A welding torch's keypad needs a front cover that guides ten keys and presses their rubber mat onto the board. Zero is the front face's centre, z toward the user.

The back shell is 44 × 78 mm with 4 mm corners and 1.7 mm walls, and begins at z −2.4; M2.5 threads at x ±17.5, y ±35. The mat's top is at z −5.8. Mat and board are 40 × 53 mm, centred on y −4.5, with holes at (±6.5, −7), 1.9 mm in the mat and 2.2 in the board, whose underside is at z −8.4. The board also has a tongue, x −10 to 13.5, that runs up to y 37.

Keys, with 0.9 mm flanges that stop behind the cover:
- five of 8.6 × 7.2 mm with 1 mm corners at (−13, −1), (0, −1), (−13, −13), (0, −13), (13, −13);
- a round 9.6 mm one at (13, −1);
- four of 15.6 × 11.3 mm, 5.8 at the outer end, at x ±9.1, contacts at y 14 and −25.3, 5 above the foot; corners 1.4 mm, and the sloping upper edge arches 1.5 mm above a straight line at its middle, where the flange narrows to 0.69 mm.

A 6 mm cord leaves at (−16, 27). 200 a year.

The cover combines ten openings with ribs and fine pegs. Powder printing in PA12 makes it in one piece, and 200 a year wouldn't repay a mould.

The plate is 2.4 mm thick. Each opening clears its key by 0.3 mm, so the 0.9 mm flange still catches behind the edge by 0.6 mm. Along the large keys' arched edge the flange narrows to 0.69 mm, the gap to 0.23 mm and the catch to 0.46 mm, which still leaves the key free and held. No web between openings is thinner than 1.8 mm.

Ribs reach down to z = −6.0, which is 0.2 mm into the mat, and press it onto the board. Two run along the sides and one crosses between the upper large keys and the next row.

Two 1.8 mm pegs go through mat and board and line both up with the openings. They end at z = −8.1, 0.3 mm short of the board's underside, so they can't hold the cover off.

The screw heads sit in 5.6 mm recesses, 1.2 mm deep. A 7 mm hole leaves room for a grommet round the cord. The front edge has a 0.4 mm chamfer.

The part in build123d (millimetres):

```python
"""Bezel."""

from build123d import *

BOARD_THICK = 1.6
PLAY = 0.3
PAD_WIDTH = 44
PAD_LENGTH = 78
PAD_R = 4
BEZEL = 2.4
PAD_SCREW_X = 17.5
PAD_SCREW_Y = 35
PAD_SCREW_SEAT = -1.2
SMALL_KEY, ROUND_KEY, KEY_PITCH, KEY_ROWS = (8.6, 7.2), 9.6, 13, (-1, -13)
LARGE_KEY, LARGE_KEY_END, LARGE_KEY_X, LARGE_KEY_ROWS, LARGE_KEY_FOOT = (15.6, 11.3), 5.8, 9.1, (14, -25.3), 5
MAT_Z, MAT_THICK, MAT_SQUEEZE, MAT_SIZE, MAT_Y = -6.8, 1, 0.2, (40, 53), -4.5
PEGS = [(-6.5, -7), (6.5, -7)]
PEG_D = 1.8
CORD_AT = (-16, 27)
CORD_HOLE = 7
SMALL_KEYS = [(k * KEY_PITCH, KEY_ROWS[0]) for k in (-1, 0)] + [(k * KEY_PITCH, KEY_ROWS[1]) for k in (-1, 0, 1)]
IO_KEY = (KEY_PITCH, KEY_ROWS[0])
LARGE_KEYS = [(side * LARGE_KEY_X, y) for y in LARGE_KEY_ROWS for side in (-1, 1)]
KEYS = SMALL_KEYS + [IO_KEY] + LARGE_KEYS
CLEAR = {2.5: 2.9, 3: 3.4, 5: 5.5, 6: 6.6}
PAD_HOLES = [(i * PAD_SCREW_X, k * PAD_SCREW_Y) for i in (-1, 1) for k in (-1, 1)]


def outline(points, plane=Plane.XZ):
    """A closed outline; a third number rounds that corner."""
    with BuildSketch(plane) as sketch:
        Polygon(*[p[:2] for p in points], align=None)
        for x, y, radius in (p for p in points if len(p) == 3):
            fillet(sketch.vertices().sort_by_distance((x, y, 0))[0], radius)
    return sketch.sketch


def turned(points):
    with BuildPart() as part:
        revolve(outline(points), Axis.Z)
    return part.part


def at(points, z, flip=False):
    return [Location((x, y, z), (180 * flip, 0, 0)) for x, y in points]


def cut(tool, places):
    with Locations(*places):
        add(tool, mode=Mode.SUBTRACT)


def rod(d, z0, z1):
    return turned([(0, z0), (d / 2, z0), (d / 2, z1), (0, z1)])


def key_outline(kind, grow=0.0):
    """A key's plan round its contact. kind: small, round, or the side (-1, 1) of a large one."""
    with BuildSketch() as plan:
        if kind == "small":
            RectangleRounded(SMALL_KEY[0] + 2 * grow, SMALL_KEY[1] + 2 * grow, 1 + grow)
        elif kind == "round":
            Circle(ROUND_KEY / 2 + grow)
        else:
            x, foot = kind * (LARGE_KEY[0] / 2 + grow), -LARGE_KEY_FOOT - grow
            high, low = LARGE_KEY[1] - LARGE_KEY_FOOT + grow, LARGE_KEY_END - LARGE_KEY_FOOT + 0.6 * grow
            with BuildLine():
                Polyline((-x, high), (-x, foot), (x, foot), (x, low))
                ThreePointArc((x, low), (0, (high + low) / 2 + 1.5), (-x, high))
            make_face()
            fillet(plan.vertices(), 1.4 + grow)
    return plan.sketch


KEY_KINDS = ["small"] * 5 + ["round", -1, 1, -1, 1]

rib = MAT_Z + MAT_THICK - MAT_SQUEEZE
with BuildPart() as part:
    with BuildSketch():
        RectangleRounded(PAD_WIDTH, PAD_LENGTH, PAD_R)
    extrude(amount=-BEZEL)
    chamfer(part.edges().group_by(Axis.Z)[-1], 0.4)
    with BuildSketch(Plane.XY.offset(-BEZEL)):  # ribs that press the mat on the board
        with Locations(*[(k * (MAT_SIZE[0] / 2 - 0.45), MAT_Y) for k in (-1, 1)]):
            Rectangle(1.1, MAT_SIZE[1] - 1)
        with Locations((0, (KEY_ROWS[0] + LARGE_KEY_ROWS[0]) / 2)):
            Rectangle(MAT_SIZE[0] - 1, 1.6)
    extrude(amount=BEZEL + rib)
    with Locations(*at(PEGS, 0)):  # they locate the mat and the board
        add(rod(PEG_D, MAT_Z - BOARD_THICK + 0.3, -BEZEL))
    for kind, (x, y) in zip(KEY_KINDS, KEYS):
        extrude(Pos(x, y) * key_outline(kind, PLAY), BEZEL, dir=(0, 0, -1), mode=Mode.SUBTRACT)
    with Locations(*PAD_HOLES):
        CounterBoreHole(CLEAR[2.5] / 2, 2.8, -PAD_SCREW_SEAT, BEZEL)
    cut(rod(CORD_HOLE, -BEZEL, 0), at([CORD_AT], 0))

result = part.part
```
